Return air in a resin dryer passes through a box-shaped cooler on a steel deck. One end of the box is still open. Design the piece that closes it and holds that end of the box up.

Heights are from the deck, distances outward from the box's open end.

- Box section: 290 wide outside, 3 mm walls, underside at 74, top at 604. A flat rim is welded across the top.
- The deck has two tapped M8 holes, 25 outward and 105 either side of the box's middle.
- Load: 14 kPa of suction inside when the filter before it is choked, and half the cooler's weight of about 70 kg.
- Air up to 80 °C; water condenses inside.
- The cooler must be able to shift slightly on the deck to meet its ducts.
- 25 a year.

Wall and foot can be a single sheet: the closing plate runs on down past the box and is folded outward on the deck. It is 3 mm S235, laser-cut, folded once and then welded round the box's edge. The welded box is painted inside and out, since the condensate would rust bare steel.

Suction sets the thickness. Over the clear width of 284 mm, a strip that is merely propped at its edges sees 0.75 × 0.014 × 284² ÷ 3² = 94 MPa. In 2 mm sheet it would be 212 MPa, close to yield.

The plate is 290 mm wide, flush with the box, and 604 mm high, so the rim lies on it as on the other walls. The foot is 45 mm deep. It points away from the box, where a spanner reaches its screws. Its two holes are 11 mm for M8, which leaves 1.5 mm each way for lining up the ducts.

The part in OpenSCAD (millimetres):

```openscad
// Cooler end. y is the height above the deck, z the distance outward from the box's open end.

$fn = 96;

BRACKET_T = 3;  // thickness of the sheet
BRACKET_FOOT = 45;
BRACKET_BOLT = 25;
DECK_Z = 1716;  // deck and, below, the box's underside, both from the floor
COOLER_Z = 1790;
COOLER_D = 290;
COOLER_H = 530;
COOLER_BOLT_Y = 105;
CLEAR_10 = 11;  // an M10 clearance hole, which lets the M8 screws shift
eps = 0.01;

w = COOLER_D;
h = COOLER_Z + COOLER_H - DECK_Z;
bolt = COOLER_BOLT_Y;

function arc(c, r, from, to) =
    [for (i = [0 : $fn / 4]) let (a = from + (to - from) * i / ($fn / 4)) c + r * [cos(a), sin(a)]];

// The section of a sheet folded square at the origin, inside radius t.
// One leg runs along x, the other along y.
module folded(x, y, t) {
    c = [2 * t, 2 * t];
    polygon(concat(
        [[x, 0]],
        arc(c, 2 * t, 270, 180),
        [[0, y], [t, y]],
        arc(c, t, 180, 270),
        [[x, t]]
    ));
}

module wall() {
    difference() {
        rotate([90, 0, 90])
            linear_extrude(w, center = true)
                folded(h, BRACKET_FOOT, BRACKET_T);
        for (s = [1, -1])
            translate([s * bolt, -eps, BRACKET_BOLT])
                rotate([-90, 0, 0])
                    cylinder(d = CLEAR_10, h = BRACKET_T + 2 * eps);
    }
}

wall();
```
